- Mounts a worm gear motor inside the dry, tilting camera head of an underwater drone. Its pinion drives a fixed wheel.
- Datum: the tilt axis, with x towards the motor's shaft.
- Housing bore: 130 mm.
- Supports: four pillars with M4 threads at x ±30, y ±38 mm.
- Motor: shaft at x 41 mm, with a boss of 13 mm diameter. M4 threads at x 6 and 54, y ±15 mm.
- On the axis, a fixed hexagon nut, 18 mm across flats, stands into the plate's plane while the plate turns round it.
- The gears' backlash is set at assembly.
- Load: up to 460 N at the teeth, 22 mm from the plate's middle.
- 60 a year.

This is a flat part with round holes and no threads, so laser-cut 3 mm sheet is enough. Inside a dry housing, aluminium 5052-H32 can stay bare.

The outline is a 122 mm disc cut to 90 mm across, which leaves 4 mm to the bore. All screw holes are 4.5 mm for M4. At the pillars, their 0.25 mm of play each way is how the backlash is set: shift the plate with its motor until the gears mesh, then tighten. A 14 mm hole clears the motor's boss. A 23 mm hole clears the nut, whose corners measure 20.8 mm. A third opening, 30 mm wide, lies opposite the motor's shaft.

The tooth force tips the motor with 460 x 0.022 = 10 N m. Pillars 76 mm apart take that as 133 N a side. Over the 23 mm from pillar to motor screw, and about 60 mm of plate width, bending is 3.1 N m / 90 mm³ = 34 MPa, well below the sheet's yield.

The model, in build123d:

```python
"""Motor plate."""

from build123d import *

CLEAR = {3: 3.4, 4: 4.5, 5: 5.5, 6: 6.6, 8: 9}
BORE = 130
MODULE = 1
WHEEL_TEETH = 61
PINION_TEETH = 21
GEAR_CENTRES = MODULE * (WHEEL_TEETH + PINION_TEETH) / 2
PILLAR_SPOTS = [(i * 30, k * 38) for i in (-1, 1) for k in (-1, 1)]
PLATE_T = 3
GEARBOX = (58, 40, 33)
GEARBOX_END = 18
GEARBOX_HOLES = (48, 30)
SIDES = (1, -1)  # signs, along x and along y
MOTOR_HOLES = [(GEARBOX_END - GEARBOX[0] / 2 + i * GEARBOX_HOLES[0] / 2, k * GEARBOX_HOLES[1] / 2) for i in SIDES for k in SIDES]
holes = [(CLEAR[4], [(GEAR_CENTRES + x, y) for x, y in MOTOR_HOLES]), (14, [(GEAR_CENTRES, 0)]), (23, [(0, 0)]), (30, [(-38, 0)])]

with BuildPart() as plate:
    with BuildSketch():
        Circle(BORE / 2 - 4)
        Rectangle(BORE, 2 * PILLAR_SPOTS[-1][1] + 14, mode=Mode.INTERSECT)
        for d, spots in ((CLEAR[4], PILLAR_SPOTS), *holes):
            with Locations(*spots):
                Circle(d / 2, mode=Mode.SUBTRACT)
    extrude(amount=PLATE_T)

result = plate.part
```
